The left end of a freezer chest needs an outer skin that keeps poured foam in, supports the rim and lets a port for probes and hoses through. With the chest's front face and the rim's top as datum, it fits between the inner faces of the front and back walls, at 1.2 and 804.8 mm; these are 1.2 mm sheets whose top flanges reach 24 mm inward at rim level and whose foot flanges turn in 800 mm below the rim. A plastic rim frame stands on its top edge, 20 to 22.5 mm in from the outer face, the chest floor's underside meets it 765 mm down, and a 32 mm port sleeve passes through 403 mm from the front and 102 mm down, under a 68 mm outer flange. Pulling the port's plug loads it with about 55 N; it is wiped with detergent and 70% ethanol, and 400 are made a year.

Between two flanged walls, this one has to close the chest without fouling their folds. It is 1.2 mm DC01, laser cut, folded once, welded in and powder coated. The foam bonded behind it stiffens the flat sheet, so it needs no ribs.

The sheet is 803.6 mm wide and reaches both neighbours' inner faces. Its top flange is 24 mm wide, enough to carry the rim frame's foot, and only 758 mm long, so it butts against the inner edges of their flanges. Beside it, the sheet's two upper corners stop 2.5 mm below the rim and pass under those flanges. That leaves a slot 1.3 mm high and about 23 mm long at each corner, where the foam would come out. Both slots are therefore filled with silicone sealant after coating, and it cures before the foam is poured. The sealant shows on the outer face, and stands wiping with detergent and 70% ethanol. The lower edge stops 2.4 mm above the neighbours' lower faces, which leaves 1.2 mm over their foot flanges.

The port hole is 32.4 mm, 0.2 mm clear all round the sleeve. The port's 68 mm flange covers that gap.

The model, in FreeCAD:

```python
"""End wall.

x runs from its outer face, y from the chest's front face,
z up from the room's floor, which lies 825 below the rim's top.
"""

import math

import FreeCAD as App
import Part
from FreeCAD import Vector

DEPTH = 806
BOTTOM = 25  # the neighbours' lower faces, above the room's floor
RIM = BOTTOM + 800
SHEET = 1.2
FLANGE = 24
BEND = 2 * SHEET  # outer radius of a fold
SLEEVE_D = 32
WALL_PORT = (DEPTH / 2, RIM - 102)


def fold(r):
    """The arc of the fold at radius r, from the flange down to the wall."""
    d = r * math.sqrt(0.5)
    x, z = BEND, RIM - BEND
    return Part.Arc(
        Vector(x, FLANGE, z + r),
        Vector(x - d, FLANGE, z + d),
        Vector(x - r, FLANGE, z),
    ).toShape()


bottom = BOTTOM + BEND

# The section of the folded sheet
outer = fold(BEND)
inner = fold(BEND - SHEET)
top_edge = Part.makePolygon([
    Vector(BEND, FLANGE, RIM - SHEET),
    Vector(FLANGE, FLANGE, RIM - SHEET),
    Vector(FLANGE, FLANGE, RIM),
    Vector(BEND, FLANGE, RIM),
])
bottom_edge = Part.makePolygon([
    Vector(0, FLANGE, RIM - BEND),
    Vector(0, FLANGE, bottom),
    Vector(SHEET, FLANGE, bottom),
    Vector(SHEET, FLANGE, RIM - BEND),
])
section = Part.Wire(top_edge.Edges + [outer] + bottom_edge.Edges + [inner])
folded = Part.Face(section).extrude(Vector(0, DEPTH - 2 * FLANGE, 0))

# Its upper corners pass under the neighbours' flanges; silicone sealant fills the slots before foaming
sheet = Part.makeBox(SHEET, DEPTH - 2 * SHEET, RIM - BEND - 0.1 - bottom, Vector(0, SHEET, bottom))
wall = folded.fuse(sheet).removeSplitter()

port = Part.makeCylinder((SLEEVE_D + 0.4) / 2, SHEET + 2, Vector(-1, *WALL_PORT), Vector(1, 0, 0))

result = wall.cut(port)
Part.show(result)
```
